- Carries the vertical spindle of an orbiting welding torch under the head's floor plate. Datum: spindle axis and the floor's underside, z = 0.
- Floor: 20 mm thick, 80 mm bore, four 6.6 mm holes on a 106 mm circle.
- Two sealed 6006 bearings, 30 × 55 × 13 mm: undersides at z = 90 and z = -60. A spacer and locknut clamp their inner rings on the spindle.
- A pulley turns above z = 113.
- A brass spatter ring, 56.07 mm outside and 8 mm high, closes the bottom round a 50 mm tube.
- Two opposed screws at z = -87 hold that tube to the spindle, and must be reachable.
- Loads: belt pull up to 1 kN at z = 122; torch landing force 150 N, 170 mm off the axis.
- Warm, with spatter from below.
- 20 a year.

Both bearings have to share one axis while the spindle is free to grow with heat. One turned 6061-T6 body gives that, and a stepped bore decides which bearing holds the spindle axially.

- The upper seat is 54.98 mm, a press fit against a shoulder: the spindle hangs here. The lower seat is 55.02 mm, and its bearing slides with 0.5 mm left to the shoulder.
- The landing moment is 150 × 0.17 = 26 N m. Over 150 mm between bearings it adds 170 N to each.
- A 79.96 mm pilot enters the floor, and a 128 mm collar bears under it with four M6 threads. The barrel above narrows to 72 mm, which leaves 8.5 mm round the upper seat.
- It ends at z = 103, 10 mm below the pulley.
- The 56 mm mouth holds the spatter ring by a light press.
- One 10 mm side hole reaches both tube screws, as the spindle is turned to bring each to it.
- The nose has a plain step outside.

CAD program (build123d, mm):

```python
"""Spindle housing. The spindle hangs in the upper bearing, which is pressed in first; the lower one slides in its seat and stays 0.5 off the shoulder.
z = 0 is the housing's lower end, 103 below the floor plate's underside; names that end in _Z are heights above the workshop floor."""

from math import cos, radians, sin
from build123d import *

PITCH = {3: 0.5, 4: 0.7, 5: 0.8, 6: 1, 8: 1.25, 10: 1.5, 12: 1.75, 20: 2.5}
LEAD_IN = 0.5


def bolt_circle(d, start=45, count=4):
    return [(d / 2 * cos(radians(start + k * 360 / count)), d / 2 * sin(radians(start + k * 360 / count))) for k in range(count)]


HEAD_Z = 1515
FLOOR_T = 20
HOUSING_Z, COLLAR_Z, COLLAR_D, NOSE_D, BARREL_D = 1412, 1456, 128, 84, 80
HOUSING_BOLTS, HOUSING_MOUTH = bolt_circle(106), 56
SPINDLE_BEARING_Z = (1455, 1605)  # 6006: 30 x 55 x 13
HOUSING_TOP_Z = SPINDLE_BEARING_Z[1] + 13
TUBE_SCREW_Z = 1428
SIDES = {"+X": (1, 0, 0), "-X": (-1, 0, 0), "+Y": (0, 1, 0), "-Y": (0, -1, 0), "+Z": (0, 0, 1), "-Z": (0, 0, -1)}
SINKING = (Align.CENTER, Align.CENTER, Align.MAX)
CUT = Mode.SUBTRACT


def on(side, level, points=((0, 0),)):
    """Seats on the face that looks toward side at that level; points give the two other coordinates in the order x, y, z."""
    k = "XYZ".index(side[1])
    return [Plane((*p[:k], level, *p[k:]), (0, 1, 0) if k == 0 else (1, 0, 0), SIDES[side]).location for p in points]


def turned(points, mode=Mode.ADD):
    """A half section of (diameter, z) or (diameter, z, chamfer), revolved about z."""
    with BuildSketch(Plane.XZ) as half:
        Polygon(*[(p[0] / 2, p[1]) for p in points], align=None)
        for d, z, size in (p for p in points if len(p) == 3):
            chamfer(half.vertices().sort_by_distance((d / 2, z, 0))[0], size)
    revolve(half.sketch, Axis.Z, mode=mode)


def drilled(seats, d, depth):
    with Locations(*seats):
        Cylinder(d / 2, depth, align=SINKING, mode=CUT)


def tapped(seats, m, depth):
    """A blind thread, drilled three pitches deeper."""
    drilled(seats, m, depth)
    drilled(seats, round(m - PITCH[m], 1), depth + 3 * PITCH[m])


collar, under, top = COLLAR_Z - HOUSING_Z, HEAD_Z - HOUSING_Z, HOUSING_TOP_Z - HOUSING_Z
lower, upper = SPINDLE_BEARING_Z[0] + 13.5 - HOUSING_Z, SPINDLE_BEARING_Z[1] - HOUSING_Z
pilot, seat, sliding = BARREL_D - 0.04, 54.98, 55.02  # 6006, N7 and G7
with BuildPart() as p:
    turned([(HOUSING_MOUTH, 0, LEAD_IN), (NOSE_D - 4, 0, 3), (NOSE_D - 4, 22), (NOSE_D + 4, 22, 2), (NOSE_D + 4, collar), (COLLAR_D, collar, 3), (COLLAR_D, under, 1),
            (pilot, under), (pilot, under + FLOOR_T + 2, 1), (72, under + FLOOR_T + 2), (72, top, 1),
            (seat, top, LEAD_IN), (seat, upper), (49, upper), (49, lower), (sliding, lower), (sliding, lower - 15), (HOUSING_MOUTH, lower - 17)])
    tapped(on("+Z", under, HOUSING_BOLTS), 6, 13)
    drilled(on("+Y", NOSE_D / 2, [(0, TUBE_SCREW_Z - HOUSING_Z)]), 10, 20)  # way to the tube's screws

result = p.part
```
